- In a voltage stabiliser, seven winding leads run down in front of a circuit board to its lower terminals. This part holds them apart, and clear of the live lugs that they pass.
- Datum: middle of the board's front face; x right, y up, z forward.
- Leads: 7.6 mm thick, upright, at x -91.5, -80, -55.5, -19.5, 16.5, 52.5 and 88.5. They are held by cable ties 3.6 mm wide.
- The lugs behind them reach z 18.
- Support: three standoffs at x 0 and ±110, y 58, with shoulders at z 32 and M3 studs.
- A clear shield shares the two outer studs. Its rear face must lie at z 35. It is cut away above y 41 between x ±102.
- Load: at most 45 mm² x 220 mm x 0.0027 g/mm³ = 27 g a lead, so 2.6 N in a 10 g knock.
- Mains voltage between leads; air at about 50 °C.
- Volume: 3,000 a year.

The forces are small; what matters is spacing and insulation. A flat bar, 232 x 14 mm, does both. With the leads tied to its rear face at z 32, their backs lie at 32 - 7.6 = 24.4 mm, 6.4 mm clear of the lugs.

Each lead has a slot on either side, 3 x 5 mm, for its tie. The slots of a pair are 11.5 mm apart, which leaves 8.5 mm between them for the 7.6 mm lead. The two leads at the left are also 11.5 mm apart, so they share a slot, and 13 serve all seven. The slots lie at y 46, inside the shield's cut-out. Three ears reach up from there to the standoffs.

The bar is 3 mm thick, which brings the shield from the shoulders at 32 mm to its 35 mm.

GPO-3 is a glass-polyester sheet that resists tracking between mains leads. It is routed, which needs no die, with a 1.5 mm cutter for the slots' 0.8 mm corners, then tumbled so that no edge cuts a lead or tie. A laser would char the edges, and the carbon would let current track between the leads.

The part in CadQuery (millimetres):

```python
"""Lead bar. x and y are the brief's; z = 0 is the bar's rear face, which lies at the brief's z 32."""

import cadquery as cq

WIDE_M3 = 4
INPUT_TAPS = (153, 169, 186, 205, 226, 249)  # turns from neutral
POST_PITCH = (220, 92)
STANDOFF_PITCH = (POST_PITCH[0] / 2, 116)
CHANNEL_PITCH, CHANNEL_FIRST = 36, -96
CHANNELS = [CHANNEL_FIRST + k * CHANNEL_PITCH for k in range(len(INPUT_TAPS))]
TAP_AT = (-4.5, 35)
WINDING_START = (-80, -67.5)


def grid(dx, dy, nx=2, ny=2, at=(0, 0)):
    return [(at[0] + (i - (nx - 1) / 2) * dx, at[1] + (j - (ny - 1) / 2) * dy) for i in range(nx) for j in range(ny)]


def rows(dx, y, turn=0):
    """A place in each channel. A channel of the lower row is one of the upper row turned half round."""
    return [(x + side * dx, side * y, turn + 90 - 90 * side) for side in (1, -1) for x in CHANNELS]


TIE_SLOT = (3, 5)
TIE_SLOT_R = 0.8
LEAD_BAR, LEAD_BAR_AT, LEAD_BAR_EAR, LEAD_BAR_R = (232, 14, 3), 46, 12, 2  # holds the seven leads apart, and off the lugs that they pass
LEAD_BAR_TIE = 11.5
STANDOFF_HOLES = grid(*STANDOFF_PITCH, 3, 2)
LEAD_BAR_HOLES = [hole for hole in STANDOFF_HOLES if hole[1] > 0]
LEAD_BAR_TIES = [(x, LEAD_BAR_AT) for x, y, *_ in (*rows(*TAP_AT), WINDING_START) if y < 0]

long, wide, thick = LEAD_BAR
ears = cq.Workplane("XY").pushPoints(LEAD_BAR_HOLES).rect(LEAD_BAR_EAR, LEAD_BAR_EAR).extrude(thick)
slots = (
    cq.Workplane("XY")
    .pushPoints(sorted({slot for at in LEAD_BAR_TIES for slot in grid(LEAD_BAR_TIE, 0, 2, 1, at)}))
    .rect(*TIE_SLOT)
    .extrude(thick)
    .edges("|Z")
    .fillet(TIE_SLOT_R)
)
holes = cq.Workplane("XY").pushPoints(LEAD_BAR_HOLES).circle(WIDE_M3 / 2).extrude(thick)

result = (
    cq.Workplane("XY")
    .center(0, LEAD_BAR_AT)
    .rect(long, wide)
    .extrude(thick)
    .union(ears)
    .edges("|Z")
    .fillet(LEAD_BAR_R)
    .cut(slots)
    .cut(holes)
)
```
